A two-finger gripper has one servo. It turns the first finger's crank directly, and your gear makes the second finger follow in the opposite sense at the same speed. The two finger shafts are 28 mm apart.

Your gear sits on a 4 mm pin in the centre of the servo's horn. The horn is 20 across, with M2.5 threads at radius 6.5. From horn to crank arm there are 12 mm; the crank's hub fills what you leave, and two M2.5 screws at radius 6.5, opposite each other, clamp crank and gear to the horn. The cranks are 36 mm long and swing through 64°.

The servo gives 0.8 N m, and 2 N m at peak, all of which can reach the second finger if the first is free. Slack shows at the fingertips. No oil, indoor use, 200 a year.

Equal and opposite motion at 28 mm centres means two equal gears with a pitch diameter of 28. I take module 1 and 28 teeth, 30 mm over the tips.

The worst case is 2 N m through the mesh: 2 / 0.014 = 143 N on one tooth. At 4 mm width the root sees about 143 / (4 x 1 x 0.35) = 102 MPa, so 4 mm is enough and the crank's hub gets the other 8.

It runs without oil, so the teeth are 42CrMo4, hobbed and tempered. The teeth are thinned by 0.08 so that they don't bind. The second gear is thinned alike, which makes 0.16 of backlash: 0.16 x 36 / 14 = 0.4 mm of slack at the second fingertip, until the grip takes it up. Tempering can move the bore, so it is turned small and ground afterwards to 4.03, a close sliding fit on the pin that keeps the teeth concentric.

Two 2.9 mm holes pass the clamping screws. Four 4.5 mm holes between them save weight, and leave 2 mm of metal under the tooth roots.

The part in CadQuery (millimetres):

```python
"""Driving grip gear. Involute spur gear, 20 degrees. The driven one is tapped for its crank, half a tooth further round.
z = 0 is the crank's side; the chamfered face at z = 4 lies on the horn."""

import math
import cadquery as cq

LEAD = 0.3  # lead-in chamfer
RUN_GAP = 0.5  # how far each tooth is drawn into the root circle
CLEARANCE = {2: 2.2, 2.5: 2.9, 3: 3.4, 4: 4.5, 5: 5.5}
HORN_BOLT_R = 6.5
GRIP_MODULE, GRIP_TEETH, GRIP_GEAR_T, GRIP_BACKLASH = 1, 28, 4, 0.08
GRIP_GEAR_HOLES = (4.5, 8.5, (55, 125, 235, 305))  # for lightness: across, radius, angles
GRIP_GEAR = (GRIP_MODULE * GRIP_TEETH / 2, 56)
FINGER_PIN = 4
FINGER_PIN_PLAY = 0.03


def on_circle(r, angles):
    return [(r * math.cos(math.radians(a)), r * math.sin(math.radians(a))) for a in angles]


DRIVEN_GEAR_TURN = 180 / GRIP_TEETH
driven = False
bore = FINGER_PIN + FINGER_PIN_PLAY

pitch, pressure = GRIP_GEAR[0], math.radians(20)
base, root, tip = pitch * math.cos(pressure), pitch - 1.25 * GRIP_MODULE, pitch + GRIP_MODULE
involute = lambda r: math.tan(math.acos(base / r)) - math.acos(base / r)
half = lambda r: (math.pi * GRIP_MODULE / 2 - GRIP_BACKLASH) / (2 * pitch) + involute(pitch) - involute(max(r, base))
flank = lambda r, s: (r * math.cos(half(r)), s * r * math.sin(half(r)))
tooth = (
    cq.Workplane("XY")
    .moveTo(*flank(base, -1))
    .threePointArc(flank(pitch, -1), flank(tip, -1))
    .lineTo(*flank(tip, 1))
    .threePointArc(flank(pitch, 1), flank(base, 1))
    .lineTo(*flank(root - RUN_GAP, 1))
    .lineTo(*flank(root - RUN_GAP, -1))
    .close()
    .extrude(GRIP_GEAR_T)
)
teeth = cq.Workplane("XY").polarArray(0, 0, 360, GRIP_TEETH).eachpoint(lambda loc: tooth.val().moved(loc))

if driven:
    bolt_d, bolt_angles = 2.5, (DRIVEN_GEAR_TURN, 180 + DRIVEN_GEAR_TURN)
else:
    bolt_d, bolt_angles = CLEARANCE[2.5], (0, 180)

gear = (
    cq.Workplane("XY")
    .circle(root)
    .extrude(GRIP_GEAR_T)
    .union(teeth)
    .faces(">Z")
    .workplane(origin=(0, 0, GRIP_GEAR_T))
    .cskHole(bore, bore + 2 * LEAD, 90)
    .pushPoints(on_circle(*GRIP_GEAR_HOLES[1:]))
    .hole(GRIP_GEAR_HOLES[0])
    .pushPoints(on_circle(HORN_BOLT_R, bolt_angles))
    .hole(bolt_d)
)

result = gear
```
